Beginners will fly this small quadcopter into walls, and the guard keeps its blades off them. Datum: craft centre, z = 0 at 4 mm above the frame's top face.

- Propellers: 55 mm, at (±36, ±36), blades between z = 3.6 and 6.8.
- Frame: countersinks at (±11, ±11), 90°, 4.7 mm across at z = -4. Screws of 2 mm, thread-forming, rise to z = 1.8.
- Electronics tray, standing on z = 8: two 6 mm legs at (±18.3, 0) with 45° conical ends, 4.8 across at that height, and 2 mm thread-forming screws down to z = 0.8. Four 3.6 mm struts at (±7.8, ±13) end in 45° cones 0.6 long.
- A 4 x 6 mm plug and eight thin leads pass through the middle.
- Loads at the rim: 20 N sideways, flat or corner first; 10 N down on a corner.
- Within 165 mm square, and light. Desktop print workshop, 20 a year.

A corner lies some 74 mm from the nearest foot, so 10 N there bends and twists the whole guard. Thick walls would cure that, but at too much weight. I use thin walls closed into boxes.

It is one ABS print with the rim on the bed, so ducts and feet grow upwards without support. Each eight-sided duct is 64 mm across flats, which leaves 4.5 mm at the blade tips, and 8 mm deep. Walls are 0.95 mm, two beads. Where two ducts run side by side, a 0.6 mm floor joins their walls under the rim, and sloping skins carry this box on along the rings. Where a skin ends, the wall is 1.5 mm and then tapers out.

The feet have cones that centre them in the frame. Countersinks and dimples on top do the same for the tray. The corners remain the weak point: yield is estimated at only 11 N, so the 10 N load needs a test.

CAD program (FreeCAD, mm):

```python
"""Guard. Four ducts under one flat rim, joined by boxed webs, on four feet; the ducts' lower edge is z = 0."""

import math
import FreeCAD as App
import Part
from FreeCAD import Vector

PITCH = 72
CORNERS = [(-1, -1), (1, -1), (1, 1), (-1, 1)]
SITES = [(sx * PITCH / 2, sy * PITCH / 2) for sx, sy in CORNERS]
PILOT_D = 1.6
OPENING, OPENING_R = 64, 5.5  # across flats; corner radius
GUARD_FLATS, GUARD_R, NOTCH_R = 77.5, 8, 5
GUARD_H, EDGE_T = 8, 1.2
RIM_T, EDGE_W = 0.8, 1  # the rim is thinner behind its edge
WALL_T = 0.95  # two beads
FLARE_W, FLARE_H = 1.2, 3
HAUNCH_W = 0.7
KEEL_T, KEEL_FROM, KEEL_COVE, KEEL_COVE_L = 0.6, 20, 0.8, 22  # a floor closes the two walls of each web into a box, which bears twisting
SKIN_TOP, SKIN_W, SKIN_END = 6.2, 1.2, 10  # sloping skins carry that box on along each ring's first sides
SKIN_ROOT, SKIN_KNEE = 2.4, 6.4  # below the one and above the other, the sharp corners behind a skin are filled
RUNOUT_T, RUNOUT_L = 1.5, 12  # where a skin ends the wall is three beads thick, and tapers out beyond its corner
GUSSET_W, GUSSET_AT = 8, 59  # the rim keeps its full thickness in the notches
FOOT_D, FOOT_H, FOOT_AT = 5.5, 4, 11
SPIGOT_D, SPIGOT_H = 4.4, 0.6  # cones that centre the feet on the frame
FOOT_PILOT_L = 7
FOOT_WEB_L = 2.5  # each foot meets its duct's wall over its full width
BOSS_D = 4.6
LEG_SEAT_D = 4.8  # countersinks centre and seat the tray's legs
DIMPLE_H, DIMPLE_PLAY, DIMPLE_RIM, DIMPLE_PAD_T = 0.6, 0.1, 1.3, 1.8  # its struts stand in dimples
RIB_T, RIB_W, RIB_AT, RIB_SIDE = 1, 8.6, 22.5, 85  # ribs tie the ducts' walls together where they part
FEET = [(sx * FOOT_AT, sy * FOOT_AT) for sx, sy in CORNERS]
LEG_D = 6
EAR_X = 18.3
POST_X, POST_Y = 16.25, 27
STRUT_D, STRUT_Y = 3.6, 13  # the tray's four struts stand on the guard, each beside a foot
EARS = [(-EAR_X, 0), (EAR_X, 0)]
STRUTS = [(sx * STRUT_Y * POST_X / POST_Y, sy * STRUT_Y) for sx, sy in CORNERS]
UP = Vector(0, 0, 1)


def polygon(points):
    return Part.Face(Part.makePolygon(points + points[:1]))


def rounded(corners):
    """A flat face at z = 0 from its corners (x, y, radius)."""
    points = [Vector(x, y, 0) for x, y, _ in corners]
    bends = []
    for i, (_, _, radius) in enumerate(corners):
        p = points[i]
        if not radius:
            bends.append((p, None, p))
            continue
        a = (points[i - 1] - p).normalize()
        b = (points[(i + 1) % len(points)] - p).normalize()
        half = a.getAngle(b) / 2
        reach = radius / math.tan(half)
        middle = (a + b).normalize() * (radius / math.sin(half) - radius)
        bends.append((p + a * reach, p + middle, p + b * reach))
    edges = []
    for i, (start, middle, end) in enumerate(bends):
        if middle is not None:
            edges.append(Part.Arc(start, middle, end).toShape())
        edges.append(Part.LineSegment(end, bends[(i + 1) % len(bends)][0]).toShape())
    return Part.Face(Part.Wire(edges))


def octagon(flats, radius=0):
    reach = flats / 2 / math.cos(math.pi / 8)
    angles = [math.radians(22.5 + 45 * i) for i in range(8)]
    return rounded([(reach * math.cos(a), reach * math.sin(a), radius) for a in angles])


def outline(flats, tip_r, notch_r):
    """The outer edge of four octagons that overlap, one on each site."""
    mid, half = PITCH / 2, flats / 2
    side = half * math.tan(math.pi / 8)
    quarter = [(flats / math.sqrt(2), 0, notch_r),
               (mid + half, mid - side, tip_r), (mid + half, mid + side, tip_r),
               (mid + side, mid + half, tip_r), (mid - side, mid + half, tip_r)]
    corners = []
    for _ in range(4):
        corners += quarter
        quarter = [(-y, x, r) for x, y, r in quarter]
    return rounded(corners)


def around(shape, start=0):
    """Four copies about the z axis."""
    return [shape.rotated(Vector(0, 0, 0), UP, start + 90 * i) for i in range(4)]


def duct():
    """One eight-sided wall with a flared mouth; its lower edge is z = 0."""
    inner, neck = OPENING / 2, GUARD_H - FLARE_H
    centre = inner - OPENING_R  # of the corners' arcs
    end = centre * math.tan(math.pi / 8)  # of the flat sides
    flare_r = (FLARE_W ** 2 + FLARE_H ** 2) / (2 * FLARE_W)
    half = math.asin(FLARE_H / flare_r) / 2
    points = [Vector(x, end, z) for x, z in [
        (inner + FLARE_W, GUARD_H), (inner + WALL_T + HAUNCH_W, GUARD_H), (inner + WALL_T + HAUNCH_W, GUARD_H - RIM_T),
        (inner + WALL_T, neck), (inner + WALL_T, 0), (inner, 0), (inner, neck)]]
    edges = [Part.LineSegment(a, b).toShape() for a, b in zip(points, points[1:])]
    middle = Vector(inner + flare_r * (1 - math.cos(half)), end, neck + flare_r * math.sin(half))
    edges.append(Part.Arc(points[-1], middle, points[0]).toShape())
    profile = Part.Face(Part.Wire(edges))
    side = profile.extrude(Vector(0, -2 * end, 0))
    corner = profile.revolve(Vector(centre, end, 0), UP, 45)
    pieces = [s.rotated(Vector(0, 0, 0), UP, 45 * i) for i in range(8) for s in (side, corner)]
    return pieces[0].multiFuse(pieces[1:]).removeSplitter()


def fork():
    """What closes the web along +x into a box: its floor, its rib, and the two skins that branch from it."""
    inner, top = OPENING / 2, GUARD_H - RIM_T
    wall, lean, side = inner + WALL_T / 2, (SKIN_TOP - SKIN_W) / top, PITCH / 2 - inner - WALL_T
    crotch = math.sqrt(2) * (inner + SKIN_W / 2)  # where the skins' lower edges meet
    thick, corner = inner + RUNOUT_T, math.tan(math.pi / 8)
    site = Vector(PITCH / 2, PITCH / 2, 0)
    across, along = Vector(1, -1, 0).normalize(), Vector(1, 1, 0).normalize()
    bore = octagon(OPENING + WALL_T, OPENING_R + WALL_T / 2).extrude(UP * GUARD_H).translated(site)

    skin = polygon([site + along * SKIN_END + across * x + UP * z for x, z in [
        (wall, 0), (inner + SKIN_W, 0), (inner + SKIN_TOP, top), (inner + lean * SKIN_KNEE, top),
        (inner + lean * SKIN_KNEE, SKIN_KNEE), (inner + lean * SKIN_ROOT, SKIN_ROOT), (wall, SKIN_ROOT)]])
    skin = skin.extrude(along * -inner)

    # the skin's load runs out round the ring's corner
    first = across * thick + along * (SKIN_END - WALL_T)
    runout = rounded([(0, 0, 0), (first.x, first.y, 0), (thick, -thick * corner, OPENING_R + RUNOUT_T),
                      (wall, RUNOUT_L - thick * corner, 0)])
    runout = runout.extrude(UP * top).translated(site).cut(bore)

    keel = polygon([Vector(KEEL_FROM, 0, 0), Vector(crotch, 0, 0), Vector(crotch + GUARD_H, GUARD_H, 0), Vector(KEEL_FROM, GUARD_H, 0)])
    keel = keel.extrude(UP * KEEL_T).cut(bore)

    # a cove, on which the floor's bridge begins
    x = PITCH / 2 - KEEL_COVE_L / 2
    cove = polygon([Vector(x, side - KEEL_COVE, KEEL_T), Vector(x, side, KEEL_T), Vector(x, side, KEEL_T + KEEL_COVE)])
    cove = cove.extrude(Vector(KEEL_COVE_L, 0, 0))

    half = skin.multiFuse([runout, keel, cove])
    half = half.common(Part.makeBox(2 * PITCH, PITCH, 2 * GUARD_H, Vector(0, 0, -GUARD_H / 2)))
    box = half.fuse(half.mirror(Vector(0, 0, 0), Vector(0, 1, 0))).removeSplitter()

    x, low = RIB_AT - RIB_T / 2, RIB_W / 2
    high = low - top / math.tan(math.radians(RIB_SIDE))
    rib = polygon([Vector(x, -low, 0), Vector(x, low, 0), Vector(x, high, top), Vector(x, -high, top)])
    return box.fuse(rib.extrude(Vector(RIB_T, 0, 0))).removeSplitter()


wall, web = duct(), fork()
under_edge, under_rim = GUARD_H - EDGE_T, GUARD_H - RIM_T

# rim
mouth = octagon(OPENING + 2 * (FLARE_W + 0.3), OPENING_R + FLARE_W + 0.3).extrude(UP * EDGE_T)
gap = PITCH - GUARD_FLATS / math.sqrt(2)  # the octagons leave a square open in the middle
middle = rounded([(gap, 0, NOTCH_R), (0, gap, NOTCH_R), (-gap, 0, NOTCH_R), (0, -gap, NOTCH_R)]).extrude(UP * EDGE_T)
guard = outline(GUARD_FLATS, GUARD_R, NOTCH_R).extrude(UP * EDGE_T)
guard = guard.cut([middle] + [mouth.translated(Vector(x, y, 0)) for x, y in SITES])
recess = outline(GUARD_FLATS - 2 * EDGE_W, GUARD_R - EDGE_W, NOTCH_R + EDGE_W).extrude(UP * (EDGE_T - RIM_T))
gusset = Part.makeBox(GUSSET_W, GUSSET_W, EDGE_T, Vector(-GUSSET_W / 2, -GUSSET_W / 2, 0))
gusset = gusset.rotated(Vector(0, 0, 0), UP, 45).translated(Vector(GUSSET_AT, 0, 0))
guard = guard.cut(recess.cut(around(gusset))).translated(UP * under_edge)

# ducts and webs
guard = guard.multiFuse([wall.translated(Vector(x, y, 0)) for x, y in SITES]).removeSplitter()
guard = guard.multiFuse(around(web)).removeSplitter()

# bosses and feet
posts = [Part.makeCylinder(BOSS_D / 2, under_rim, Vector(x, y, 0)) for x, y in EARS]
for x, y in FEET:
    posts.append(Part.makeCylinder(FOOT_D / 2, FOOT_H + under_rim, Vector(x, y, -FOOT_H)))
    posts.append(Part.makeCone(SPIGOT_D / 2 - SPIGOT_H, SPIGOT_D / 2, SPIGOT_H, Vector(x, y, -FOOT_H - SPIGOT_H)))
foot_web = Part.makeBox(FOOT_WEB_L, FOOT_D, under_rim, Vector(FOOT_AT * math.sqrt(2), -FOOT_D / 2, 0))
posts += around(foot_web, 45)
guard = guard.multiFuse(posts).removeSplitter()

# pads for the tray's legs and struts
pads = [Part.makeCylinder(LEG_D / 2, DIMPLE_PAD_T, Vector(x, y, GUARD_H - DIMPLE_PAD_T)) for x, y in EARS]
pads += [Part.makeCylinder(STRUT_D / 2 + DIMPLE_RIM, DIMPLE_PAD_T, Vector(x, y, GUARD_H - DIMPLE_PAD_T)) for x, y in STRUTS]
guard = guard.multiFuse(pads).removeSplitter()

# countersinks, dimples and pilot holes
holes = []
for x, y in EARS:
    sink_h = (LEG_SEAT_D - PILOT_D) / 2
    holes.append(Part.makeCylinder(PILOT_D / 2, GUARD_H, Vector(x, y, 0)))
    holes.append(Part.makeCone(PILOT_D / 2, LEG_SEAT_D / 2, sink_h, Vector(x, y, GUARD_H - sink_h)))
for x, y in STRUTS:
    holes.append(Part.makeCone(STRUT_D / 2 + DIMPLE_PLAY - DIMPLE_H, STRUT_D / 2 + DIMPLE_PLAY, DIMPLE_H, Vector(x, y, GUARD_H - DIMPLE_H)))
for x, y in FEET:
    holes.append(Part.makeCylinder(PILOT_D / 2, FOOT_PILOT_L + SPIGOT_H, Vector(x, y, -FOOT_H - SPIGOT_H)))

result = guard.cut(holes).removeSplitter()
Part.show(result)
```
